Upper end cover for the plastic housing of a rotary unit, 300 a year. Depths count down from its top face; a disc turns 0.5 mm above that face, and the disc's 27 mm boss reaches down through the middle.

It has to locate a ball bearing, 32 mm outside and 4 mm wide, whose top lies 0.8 mm deep and whose outer ring starts at 30.3 mm diameter. The fit must hold from -25 to +80 °C. A seal flange lies under the bearing, 4.8 mm deep.

The housing is 55 mm outside and ends 0.9 mm deep. It has a 52.3 mm recess with its floor at 2.6 mm, then a 35 mm pocket. Pilot holes for four countersunk 3 mm screws, heads 5.6 mm, are on a 46 mm circle at 25°. At 45° on the same circle, four loose screws with 7 mm heads must drop through; elsewhere they stand on this cover. The hose loads it with 50 N.

The bearing fit rules out plastic, so the cover is 6061. Aluminium grows only about 0.02 mm more than the steel ring over 60 K. The seat is 32.02 mm, a sliding fit, turned in one chucking with the hub and masked when the rest is anodised.

A 0.8 mm lip with a 30.3 mm bore bears on the outer ring alone and clears the turning boss. The hub is 34.9 mm to centre in the pocket, which leaves 1.4 mm of wall round the bearing. It stops 0.1 mm short of the seal flange, so the bearing clamps the seal.

The cover rests on the recess floor with its 52 mm step. The 55 mm rim is 0.8 mm thick and stays 0.1 mm off the housing's end, so the step seats and the rim doesn't.

Four 7.4 mm holes let the screw heads through. They cut into the step's edge and leave 0.8 mm of rim. The countersinks put the cover's own screws 0.1 mm below the surface.

The model, in CadQuery:

```python
"""Thrust washer. Seats and locates the upper bearing, and keeps the loose flange screws in their disc. Origin in the middle of the top face."""

import cadquery as cq

BODY_D = 55
LENGTH = 83.5
RUNNING_GAP = 0.5  # under the top disc; tolerances take 0.3 at most, and the housing grows away from it
EDGE = 0.3
BEARING_OD = 32
BEARING_W = 4
BEARING_OUTER_D = 30.3
BEARING_SEAT_D = BEARING_OD + 0.02  # G7, in aluminium: a sliding fit from -25 to 80 C
TOP_DISC_T = 6.5
TOP_DISC_Z = LENGTH - TOP_DISC_T
BOLT_CIRCLE = 46
SCREWS = 4
HEAD_BORE = 7.4
BOSS_H = 1.3
SHAFT_TOP = TOP_DISC_Z - BOSS_H
UPPER_BEARING_Z = SHAFT_TOP - BEARING_W
KEY_WAY_ANGLE = 45
WELL_D = HEAD_BORE
END_POCKET_D, END_HUB_PLAY, END_HUB_GAP = 35, 0.1, 0.1  # the hub pilots in the housing's pocket and stops short of the seal flange
END_HUB_D = END_POCKET_D - END_HUB_PLAY
END_SCREW_HEAD = 5.6
END_SCREW_ANGLE, END_SCREW_HOLE, END_SCREW_SUNK = 25, 3.4, 0.1
END_SINK_D = END_SCREW_HEAD + 2 * END_SCREW_SUNK
WASHER_TOP = TOP_DISC_Z - RUNNING_GAP
WASHER_T = 0.8
WASHER_BODY_D = 52
WASHER_BODY_T = 2.6
WASHER_LIP = WASHER_TOP - SHAFT_TOP  # over the upper outer ring
WASHER_H = WASHER_TOP - UPPER_BEARING_Z - END_HUB_GAP

profile = [
    (BEARING_OUTER_D / 2, 0),
    (BODY_D / 2, 0),
    (BODY_D / 2, -WASHER_T),
    (WASHER_BODY_D / 2, -WASHER_T),
    (WASHER_BODY_D / 2, -WASHER_BODY_T + EDGE),
    (WASHER_BODY_D / 2 - EDGE, -WASHER_BODY_T),
    (END_HUB_D / 2, -WASHER_BODY_T),
    (END_HUB_D / 2, -WASHER_H + EDGE),
    (END_HUB_D / 2 - EDGE, -WASHER_H),
    (BEARING_SEAT_D / 2 + EDGE, -WASHER_H),
    (BEARING_SEAT_D / 2, -WASHER_H + EDGE),
    (BEARING_SEAT_D / 2, -WASHER_LIP),
    (BEARING_OUTER_D / 2, -WASHER_LIP),
]

washer = cq.Workplane("XZ").polyline(profile).close().revolve(360, (0, 0), (0, 1))

# key ways
washer = (
    washer.faces(">Z")
    .workplane(origin=(0, 0, 0))
    .polarArray(BOLT_CIRCLE / 2, KEY_WAY_ANGLE, 360, SCREWS)
    .cskHole(WELL_D, WELL_D + 2 * EDGE, 90)
)

# end screws
washer = (
    washer.faces(">Z")
    .workplane(origin=(0, 0, 0))
    .polarArray(BOLT_CIRCLE / 2, END_SCREW_ANGLE, 360, SCREWS)
    .cskHole(END_SCREW_HOLE, END_SINK_D, 90)
)

result = washer
```
